Behind the moving knife of a tape shear there has to be a stiff arm that swings it through 10.7°. Work from the pivot axis and the plane where the knife's back lies, with the knife shut. The knife is 2.5 mm thick, reaches 81 mm out, and is held by M3 screws at 38 mm out, 6 mm down, and 64 mm out, 5 mm down. A shaft ends in a 10.015 mm ground square, 9.5 mm long, flush with that plane. The frame's side stands 10.5 mm from the plane until 16.5 mm ahead of the pivot; beyond it, guard screw heads stand 13.3 mm away. Both distances hold with the knife open: as it shuts, the lower knife pushes arm and shaft 0.27 mm nearer. Out to the same 16.5 mm, the frame's base lies 10.5 mm below the pivot axis. The cut pushes up with 300 N at the knife's tip. The shop needs 300 a year, safe against rust and smooth to cloth.

Deflection at the tip costs knife overlap, so I use the width that the neighbours leave. The arm is 12 mm thick from 19 mm out, which clears the screw heads by 1 mm with the knife shut. Its hub is cut back to 9.5 mm and passes the frame with 0.7 mm to spare. Toward the nose, where the moment fades, it tapers to 8.5 mm and saves swinging mass.

At the first screw the arm is about 10 mm deep, less the 3 mm hole: 300 N × 43 mm over that section gives some 75 MPa. The hub needs more from the steel, because a press fit stretches it and only 3 mm of wall remain at the square's corners. Hence 42CrMo4.

It is milled from flat bar in two set-ups, the square is broached at 10 mm, and the piece is tumbled and nickel plated, with plugs in the square and the threads: 8 µm of nickel on each flat would close the square by 0.016 mm and double the 0.015 mm of the press fit. M3 threads run right through the arm. A 1 mm radius along the outer back edge and round the nose keeps cloth from catching there.

The model, in CadQuery:

```python
"""Knife arm. The upper knife lies on the face at z = 0."""

from math import acos, atan2, cos, degrees, hypot, radians, sin
import cadquery as cq

MOUTH = 0.2  # chamfer at the mouth of a tapped hole
PRESS_LEAD_IN = 0.5
SQUARE = 10
SQUARE_R = 1.5
SQUARE_PILOT_D = 10.3
ARM_T = 12
ARM_TIP_T = 8.5
ARM_TAPER_X = 47
ARM_NOSE_R = 4
ARM_NECK, ARM_KINK, ARM_L, ARM_TIP_TOP, ARM_TIP_LOW = (38, -0.4), (60, 0.3), 75, -3.3, -7.3
ARM_BLEND_R, ARM_EDGE_R = 25, 1
ARM_HUB_R, ARM_HUB_T, ARM_HUB_X, ARM_BELLY = 9.5, 9.5, 19, (45, -10.2)
KNIFE_SCREWS = [(38, -6), (64, -5)]


def turned(point, angle):
    c, s = cos(radians(angle)), sin(radians(angle))
    return point[0] * c - point[1] * s, point[0] * s + point[1] * c


def heading(a, b):
    return degrees(atan2(b[1] - a[1], b[0] - a[0]))


def tangent_point(radius, point, side):
    """Where a line from the point touches the circle about the origin, above (1) or below (-1)."""
    return turned((radius, 0), heading((0, 0), point) + side * degrees(acos(radius / hypot(*point))))


def square_prism(z, height, taper=0):
    return (
        cq.Workplane("XY", origin=(0, 0, z))
        .sketch()
        .rect(SQUARE, SQUARE)
        .vertices()
        .fillet(SQUARE_R)
        .finalize()
        .extrude(height, taper=taper)
    )


def square_hole(length):
    """A broached square from z = 0 downward, with its pilot hole and a lead-in at its mouth."""
    pilot = cq.Workplane("XY").circle(SQUARE_PILOT_D / 2).extrude(-length)
    return (
        square_prism(-length, length)
        .union(square_prism(-PRESS_LEAD_IN, PRESS_LEAD_IN, taper=-45))
        .union(pilot)
    )


def arm_outline():
    hub_low = tangent_point(ARM_HUB_R, ARM_BELLY, -1)
    hub_top = tangent_point(ARM_HUB_R, ARM_NECK, 1)
    body = (
        cq.Workplane("XY")
        .moveTo(*hub_low)
        .lineTo(*ARM_BELLY)
        .lineTo(ARM_L, ARM_TIP_LOW)
        .lineTo(ARM_L, ARM_TIP_TOP)
        .lineTo(*ARM_KINK)
        .lineTo(*ARM_NECK)
        .lineTo(*hub_top)
        .threePointArc((-ARM_HUB_R, 0), hub_low)
        .close()
        .extrude(ARM_T)
    )
    for (x, y), radius in [
        (ARM_BELLY, ARM_BLEND_R),
        ((ARM_L, ARM_TIP_LOW), ARM_EDGE_R),
        (ARM_KINK, ARM_BLEND_R),
        (ARM_NECK, ARM_BLEND_R),
    ]:
        body = body.edges(cq.selectors.NearestToPointSelector((x, y, ARM_T / 2))).fillet(radius)
    return body


def arm_plan():
    """The arm's thickness along its length: relieved beside the frame, tapered to a round nose."""
    return (
        cq.Workplane("XZ")
        .polyline([
            (-ARM_HUB_R - 1, 0),
            (ARM_L, 0),
            (ARM_L, ARM_TIP_T),
            (ARM_TAPER_X, ARM_T),
            (ARM_HUB_X, ARM_T),
            (ARM_HUB_X, ARM_HUB_T),
            (-ARM_HUB_R - 1, ARM_HUB_T),
        ])
        .close()
        .extrude(ARM_L, both=True)
        .edges(cq.selectors.NearestToPointSelector((ARM_L, 0, ARM_TIP_T)))
        .fillet(ARM_NOSE_R)
    )


arm = arm_outline().intersect(arm_plan())
outer = arm.faces().filter(lambda face: face.normalAt().z > 0.5 and face.Center().x > ARM_HUB_X).edges().vals()
back = arm.faces().filter(lambda face: face.normalAt().y > 0.5).edges().vals()
rounded = [edge for edge in back if any(edge.isSame(other) for other in outer)]
arm = arm.newObject(rounded).fillet(ARM_EDGE_R)  # along the back and round the nose

arm = arm.cut(square_hole(ARM_HUB_T).translate((0, 0, ARM_HUB_T)))

# seen from below, y is reversed
below = cq.Workplane(cq.Plane(origin=(0, 0, 0), xDir=(1, 0, 0), normal=(0, 0, -1)))
arm = (
    arm.copyWorkplane(below)
    .pushPoints([(x, -y) for x, y in KNIFE_SCREWS])
    .cskHole(3, 3 + 2 * MOUTH, 90)
)

result = arm
```
